This is a toy boxer's right forearm and closed fist, one piece that is flung about and knocks into rivals all its life. With the elbow's axis as datum, the forearm along −x, y to the rear and z up (mm), it is carried by a flat link, 3.8 thick and lying between y 1.9 and 9.3, that ends at x −21.8; there the link thins to a web 1.5 thick in a channel 4.7 wide, with a hole for a 2 × 6 screw from below at (−19, 5.6). The upper arm's round end has a radius of 5 about the axis, a child may press down on the fist with 7 N at 50 from the elbow, and 100,000 are needed a year.

Polypropylene suits a part that lives by being hit: it gives and doesn't crack. All but the thumb is a shell with 1.5 mm walls, hollow and open below, with outer edges rounded by about 1 mm because they strike things. The thumb is solid and makes the wall up to about 4 mm thick there, so it cools last and may show a shallow sink mark.

The link is held at two places. It passes through a close slot in the cuff's end wall, 7.5 mm from the elbow, with 0.06 to 0.08 mm of room a side. A 4.4 mm boss then stands on its web at 19 mm and takes the screw. With 7 N at 50 mm the boss sees about 7 × 42 / 10.8 = 27 N, and it is pressed onto the link, so the screw isn't pulled.

The hand is 31 mm high, with its knuckles 67 mm from the elbow. Grooves 0.6 mm deep part the fingers. Between fingertips and heel the palm is open, and its edge along the heel leans 3°, because the mould's two halves shut on each other there.

The model, in build123d:

```python
"""Right fist, drawn along +x from the elbow's axis and mirrored to -x at the end."""

import math
from itertools import combinations, permutations
from build123d import *

WALL = 1.5
EDGE = 0.6
DRAFT = 1
PIN_DRAFT = 0.7
WINDOW_DRAFT = 3  # of a deep window's edges, along which the mould's halves shut on each other
SLOPE = math.tan(math.radians(DRAFT))
SMALL_BOSS_D = 4
SMALL_PILOT_D = 1.6
CUFF_LOW, FIST_LOW, HAND_X, FIST_EDGE = -6.5, -12.8, 36.5, 1
FINGERS = [(52.6, -15.3), (60.2, -14.6), (66.8, -1.8), (59, 7.2)]  # the fingers' joints, in plan
FINGER_GROOVES, GROOVE_DEPTH, THUMB_LOW = (-4.6, 1.4, 7.4), 0.6, 8.2
CUFF = [(7.5, 0, 5.4), (7.5, 11, 5.4), (18, 11.5, 5.7), (8.9, 1.4, 6.8), (8.9, 9.6, 6.8), (23, -0.5, 5.8), (23, 11.5, 5.8), (22, 1.2, 7.4),
        (22, 9.8, 7.4), (24.5, 0.6, 5.4), (24.5, 10.4, 5.4)]
CUFF_PLATE = [(10.5, 1.9, 7.6), (10.5, 9.1, 7.6), (17, 1.9, 8), (17, 9.1, 8)]
WRIST = [(20, 1.4, 5), (20, 10, 5), (24, 0.7, 6.3), (24, 10.2, 6.3), *((HAND_X + 1.2, y, z) for y, z in ((-8.8, 9), (8, 9), (-6.5, 12), (6.5, 11.4)))]
WRIST_BLOCK = [(31.5, -3.8, 12.8), (31.5, 6.2, 11.4), (HAND_X + 1.6, -6.2, 15), (HAND_X + 1.6, 5.8, 13)]
HAND = [(HAND_X, -9.4, 14), (HAND_X + 1.8, -11.2, 14.5), (HAND_X + 2.5, -9, 18.3), (HAND_X, 8, 12.5), (41.5, 9.8, 12.5),
        *((x, y, z) for (x, y), z in zip(FINGERS, (15, 15, 13.3, 12.5)))]
THUMB = [(41, -11, 17), (41, -6, 17), (43, -9.5, 18.6), (55, -8, 17.2), (56.6, -14.4, 16.2), (55, -14, 17.8), (55.6, -16.9, 15), (50, -16.9, 15),
         (50, -15.4, 18), (48, -15.4, 15)]
LINK_Y = (1.9, 9.3)
LINK_SCREW = (19, 5.6)
TAIL_THICK = 3.8
TAIL_WEB = 1.5
PLAN, FRONT, SIDE = Plane.XY, Plane.XZ, Plane.YZ
SIDES = (1, -1)  # up and down from the middle of a finger groove


def polar(r, angle, about=(0, 0)):
    return about[0] + r * math.cos(math.radians(angle)), about[1] + r * math.sin(math.radians(angle))


def rect(x0, x1, y0, y1, r=0):
    return [(x0, y0, r), (x1, y0, r), (x1, y1, r), (x0, y1, r)]


def contour(points, inset=0.0):
    """The closed outline through corners (x, y) or (x, y, radius), moved inward by inset."""
    corners = [Vector(p[0], p[1]) for p in points]
    sense = math.copysign(1, sum(a.cross(b).Z for a, b in zip(corners, corners[1:] + corners[:1])))
    runs = []
    for k, (point, corner) in enumerate(zip(points, corners)):
        come, go = (corner - corners[k - 1]).normalized(), (corners[(k + 1) % len(corners)] - corner).normalized()
        corner += Vector(0, 0, sense).cross(come + go) * (inset / (1 + come.dot(go)))
        if len(point) > 2 and point[2]:
            turn = math.atan2(come.cross(go).Z, come.dot(go))
            r = max(point[2] - inset * sense * math.copysign(1, turn), 0.2)
            reach = r * math.tan(abs(turn) / 2)
            runs.append([corner - come * reach, corner + (go - come).normalized() * (r / math.cos(turn / 2) - r), corner + go * reach])
        else:
            runs.append([corner])
    edges = []
    for run, after in zip(runs, runs[1:] + runs[:1]):
        edges += [Edge.make_three_point_arc(*run)] if len(run) > 1 else []
        edges.append(Edge.make_line(run[-1], after[0]))
    return Wire(edges)


def prism(plane, points, start, end, draft=DRAFT, inset=0.0):
    """The outline at height start, narrowing by the draft up or down to end."""
    foot = plane.offset(start).location * contour(points, inset)
    if not draft:
        return Solid.extrude(Face(foot), plane.z_dir * (end - start))
    tip = plane.offset(end).location * contour(points, inset + abs(end - start) * math.tan(math.radians(draft)))
    return Solid.make_loft([foot, tip], ruled=True)


def peg(plane, at, d, start, end, draft=PIN_DRAFT):
    """A round of diameter d at height start, narrowing by the draft up or down to end."""
    foot = Plane(plane.from_local_coords((at[0], at[1], start)), x_dir=plane.x_dir, z_dir=plane.z_dir * math.copysign(1, end - start))
    height = abs(end - start)
    if not draft:
        return Solid.make_cylinder(d / 2, height, foot)
    return Solid.make_cone(d / 2, d / 2 - height * math.tan(math.radians(draft)), height, foot)


def faceted(plane, points, wall=0.0, base=0.0):
    """The convex body under the points (x, y, height), with drafted sides down to base. With wall: the room inside it, open below."""
    points = [Vector(*p) for p in points]
    facets = []
    for a, b, c in combinations(points, 3):
        n = (b - a).cross(c - a)
        if abs(n.Z) > 0.05 * n.length + 1e-9:
            n = n.normalized() * math.copysign(1, n.Z)
            if all(n.dot(p - a) < 1e-6 for p in points):
                facets.append((n, n.dot(a) - wall))
    for a, b in permutations(points, 2):
        n = Vector(b.Y - a.Y, a.X - b.X)
        if n.length > 1e-6 and all(n.dot(p - a) < 1e-6 for p in points):
            n = (n.normalized() + Vector(0, 0, SLOPE)).normalized()
            facets.append((n, n.dot(Vector(a.X, a.Y, base)) - wall))
    facets.append((Vector(0, 0, -1), bool(wall) - base))
    facets = [f for k, f in enumerate(facets) if all((f[0] - g[0]).length > 1e-6 for g in facets[:k])]
    faces = []
    for n, d in facets:
        ring = [Plane(n * d, z_dir=n).from_local_coords(polar(500, 90 * k)) for k in range(4)]
        for m, e in (f for f in facets if f[0] is not n):
            sides, ring = [(p, m.dot(p) - e) for p in ring], []
            for (p, s), (q, t) in zip(sides, sides[1:] + sides[:1]):
                ring += [p] * (s < 1e-7) + ([p + (q - p) * (s / (s - t))] if min(s, t) < -1e-7 and max(s, t) > 1e-7 else [])
        if len(ring) > 2:
            faces.append(Face(Wire.make_polygon(ring)))
    return plane.location * Solid(Shell(faces))


def mound(plane, points, wall=0.0, base=0.0, edge=EDGE, corner=0.0):
    """A faceted body with its edges blended; with wall, the room inside it, whose edges have the radius corner."""
    if wall and corner:
        return offset(faceted(plane, points, wall + corner, base), corner, kind=Kind.ARC, mode=Mode.PRIVATE).solid()
    if wall:
        return faceted(plane, points, wall, base)
    body = offset(faceted(plane, points, edge, base), edge, kind=Kind.ARC, mode=Mode.PRIVATE)
    return body.solid().split(plane.offset(base), Keep.TOP)


def cut(*tools):
    add(list(tools), mode=Mode.SUBTRACT)


def join(*bodies):
    add(list(bodies))


def bore(plane, at, d, start, end, draft=PIN_DRAFT):
    """A cored hole of diameter d at half its depth, with a lead-in at start."""
    mouth = d + abs(end - start) * math.tan(math.radians(draft))
    return peg(plane, at, mouth, start, end, draft) + peg(plane, at, mouth + 0.6, start, start + math.copysign(0.4, end - start), 45)


def handed(side):
    if side < 0:
        mirror(about=Plane.YZ, mode=Mode.REPLACE)


def link_slot(start=5):
    """The link's way through the cuff's end."""
    half = TAIL_THICK / 2 + 0.06
    return prism(SIDE, rect(LINK_Y[0] - 0.08, LINK_Y[1] + 0.08, -half, half), start, CUFF[0][0] + 3, 0)


def gauntlet(wall=0.0):
    """Cuff, wrist and hand; with wall, the room under them."""
    return [mound(PLAN, points, wall, base, FIST_EDGE) for points, base in ((CUFF, CUFF_LOW), (WRIST, CUFF_LOW), (WRIST_BLOCK, CUFF_LOW), (HAND, FIST_LOW))]


def palm(grow=0.0):
    """The opening between the fingertips and the heel of the hand."""
    heel, tip, top = HAND_X + 2.4, FINGERS[0][0], 13
    lean = (top - FIST_LOW + 1) * math.tan(math.radians(WINDOW_DRAFT))
    outline = [(heel, FIST_LOW - 1), (tip + 3.5, FIST_LOW - 1), (tip + 3.5, FIST_LOW), (tip + 0.5, FIST_LOW, 2.8), (tip + 0.1, THUMB_LOW),
               (48.6, THUMB_LOW), (48, 12.3), (heel + lean, top)]
    return prism(FRONT, outline, 8, 20, 0, -grow)


side = -1

round_fingers = [(FINGERS[0][0] + 2.5, -20), (75, -20), (75, 12), (61, 12), (60, 4), (55, -10)]
under_wrist = [(30, CUFF_LOW), (HAND_X + 0.12, CUFF_LOW), (HAND_X + 0.3, FIST_LOW), (30, FIST_LOW)]
with BuildPart() as part:
    join(*gauntlet(), mound(PLAN, CUFF_PLATE))
    # V grooves between the fingers, and the thumb
    for z in FINGER_GROOVES:
        flanks = [prism(PLAN, FINGERS + [(40, 0)], z, z + way, -40, GROOVE_DEPTH + SLOPE * (z - FIST_LOW)) for way in SIDES]
        cut(prism(PLAN, round_fingers, z - 0.9, z + 0.9, 0) - flanks)
    join(mound(PLAN, THUMB, base=THUMB_LOW, edge=FIST_EDGE))
    # hollow, and open below and at the palm
    cut(*gauntlet(WALL))
    cut(palm(), prism(FRONT, under_wrist, -15, 15, 0))
    # the elbow link's slot and screw boss
    join(peg(PLAN, LINK_SCREW, SMALL_BOSS_D + 0.4, TAIL_WEB / 2, 6.4, -PIN_DRAFT))
    cut(link_slot(), bore(PLAN, LINK_SCREW, SMALL_PILOT_D, TAIL_WEB / 2, 5.9))
    handed(side)

result = part.part
```
